An acoustic transducer, 38 mm across, 50 mm high and 85 g, must stand upright in the middle of an instrument's metal cap, in open water. Its base has a central M4 thread 8 mm deep, and a 2.5 mm lead leaves it 12 mm off centre. With the cap's centre as datum, two M3 threads lie at x ±16.3, y 16.3. A pressure sensor 7 mm high, with a hexagon 14 mm across flats, stands at x 0, y −12 and must feel the water freely. Cable fittings on a 36 mm radius, up to 16 mm across above their hexagons, surround the place; the hexagons are 5 mm high and up to 18.5 mm over their corners. The load is the transducer's weight and knocks in handling. Fifteen a year.

The sensor is in the way, so the holder bridges it: its floor starts 10 mm above the cap, which leaves 3 mm of open water over the sensor. Two 7 mm posts stand on the cap's threads, and a small third foot behind the sensor stops it from tipping that way. It does nothing against a knock the other way, toward +y. The posts alone would be too weak for that: 50 N at the transducer's top, 57 mm above the posts' upper ends, would bend each of them there to 50 × 57 / 2 / 31.8 = 45 MPa, and sintered nylon breaks at about 48. So a fourth foot stands in front of the posts, 10 mm high, from x 1 to 9 and y 21.5 to 25, where it clears the lead. Its middle is 7 mm ahead of the posts' axes. The same knock, 67 mm above the cap, presses it with 50 × 67 / 7 = 480 N at most, which is 18 MPa on its 27 mm², and, as it stands 5 mm to one side, pulls the nearer M3 screw with 480 × 21.3 / 32.6 = 314 N, of the 2,000 that a stainless one can hold.

The fittings leave 56 mm in the middle; the body is 54. A cup 38.4 mm across and 7 mm deep locates the transducer. An M4 screw from below holds it, with its head sunk so that 3 mm of floor remains and a 10 mm screw gets 7 mm of thread. The lead drops through a 6 mm hole beside it. The M3 screws run down through rim and posts, 24 mm in all, and can be reached with the transducer in place.

Posts, cup and counterbore from below would need several set-ups on a mill. Sintered nylon makes them in one piece and does not corrode against the cap.

CAD program (CadQuery, mm):

```python
"""Transducer holder."""

import math
import cadquery as cq

PLAY = 0.2  # a side, in printed sockets
CLEAR = {2: 2.3, 2.2: 2.5, 2.5: 2.7, 2.9: 3.3, 3: 3.4, 3.5: 4, 4: 4.5, 5: 5.5, 6: 6.6}
TRANSDUCER_D = 38
TRANSDUCER_LEAD = 12
HOLDER_LEAD_ANGLE = 101
HOLDER_D, HOLDER_GAP, HOLDER_FLOOR, HOLDER_H, HOLDER_SCREWS = 54, 10, 17, 24, [(-16.3, 16.3), (16.3, 16.3)]


def polar(r, angle):
    return r * math.cos(math.radians(angle)), r * math.sin(math.radians(angle))


def block(xs, ys, zs, corner):
    return (
        cq.Workplane("XY")
        .box(xs[1] - xs[0], ys[1] - ys[0], zs[1] - zs[0], centered=False)
        .edges("|Z")
        .fillet(corner)
        .translate((xs[0], ys[0], zs[0]))
    )


holder = (
    cq.Workplane("XY", origin=(0, 0, HOLDER_GAP))
    .circle(HOLDER_D / 2)
    .extrude(HOLDER_H - HOLDER_GAP)
    .faces(">Z")
    .workplane(origin=(0, 0, HOLDER_H))
    .hole(TRANSDUCER_D + 2 * PLAY, HOLDER_H - HOLDER_FLOOR)
    .faces("<Z")
    .workplane(origin=(0, 0, HOLDER_GAP))
    .cboreHole(CLEAR[4], 8.4, HOLDER_FLOOR - 3 - HOLDER_GAP)
    .faces(">Z")
    .workplane(origin=(0, 0, HOLDER_H))
    .pushPoints([polar(TRANSDUCER_LEAD, HOLDER_LEAD_ANGLE)])
    .hole(6)
)

posts = cq.Workplane("XY").pushPoints(HOLDER_SCREWS).circle(7 / 2).extrude(HOLDER_GAP)

holder = (
    holder.union(posts)
    .union(block((-6, 6), (-25, -21.5), (0, HOLDER_GAP), corner=1))
    .union(block((1, 9), (21.5, 25), (0, HOLDER_GAP), corner=1))  # beside the lead, against knocks toward +y
)

screw_holes = cq.Workplane("XY").pushPoints(HOLDER_SCREWS).circle(CLEAR[3] / 2).extrude(HOLDER_H)

result = holder.cut(screw_holes)
```
